- We need a pivot for the small trigger lever of an outdoor fuse carrier. The lever must still turn freely after years of rain without service.
- Positions are measured sideways from the middle of the brass toggle that carries the lever.
- Toggle: reamed 5.0 mm bore, 10.8 mm long, centred.
- Lever: two cheeks with 5.2 mm holes, their outer faces 7.2 mm to each side.
- A torsion spring sits on the same axis, outside one cheek. Its coil has a 6.6 mm bore, is 9.4 mm across and 11.6 mm long, and needs over 1 mm of free length. It must not wander off.
- Load: the lever brings about 65 N. The coil leans on the pivot with at most 31 N, as far out as 18.8 mm.
- Room: the hinge bracket's cheeks stand 25 mm to each side.
- Quantity: 2,000 a year.

One pin serves as the lever's pivot and the spring's mandrel, so it reaches much further to one side than the other. It is turned from stainless bar: head, shank and groove need no special tooling, and stainless will not rust fast in the brass bore.

The shank is 4.92 mm, which leaves 0.08 mm in the toggle. At the boss face the spring bends it with 31 × 13.4 = 415 N mm, or 415 / 11.7 = 35 N/mm², so strength does not decide the diameter.

The 10 mm head covers the 9.4 mm coil. Its inner face is 20.5 mm from the middle, which gives the coil 13.3 mm of room for its 11.6 mm. The head ends at 22 mm, 3 mm short of the bracket.

At the other end an E-clip holds the pin, and it can be fitted from the side. Its 4 mm groove starts 0.2 mm beyond the lever's cheek, so the thinner section carries none of the lever's load. A 0.5 mm chamfer leads the pin in.

CAD program (CadQuery, mm):

```python
"""Flipper pin: the trigger lever's pivot.

z = 0 is the head's inner face, 20.5 mm from the toggle's middle; z runs through the toggle toward the E-clip.
"""

import cadquery as cq

COLLAR_GAP = 12
DRAW = 0.6  # COLLAR_GAP less this is the room between the lever's cheeks
FLIP_T = 1.5
PIN_D, PIN_HEAD_Y, PIN_HEAD, PIN_GROOVE, PIN_END = 5, 20.5, (10, 1.5), (4, 0.8), 2
PLAY = 0.08
BUSH_L = COLLAR_GAP - DRAW
FLIP_W = BUSH_L + 2 * FLIP_T
PIN_GRIP = PIN_HEAD_Y + FLIP_W / 2 + 0.2

pin = (
    cq.Workplane("XY")
    .circle((PIN_D - PLAY) / 2)
    .extrude(PIN_GRIP + PIN_GROOVE[1] + PIN_END)
    .faces(">Z")
    .edges()
    .chamfer(0.5)
)
head = cq.Workplane("XY").circle(PIN_HEAD[0] / 2).extrude(-PIN_HEAD[1])

# groove for DIN 6799 size 4
groove = (
    cq.Workplane("XY", origin=(0, 0, PIN_GRIP))
    .circle(PIN_D)
    .circle(PIN_GROOVE[0] / 2)
    .extrude(PIN_GROOVE[1])
)

result = pin.union(head).cut(groove)
```
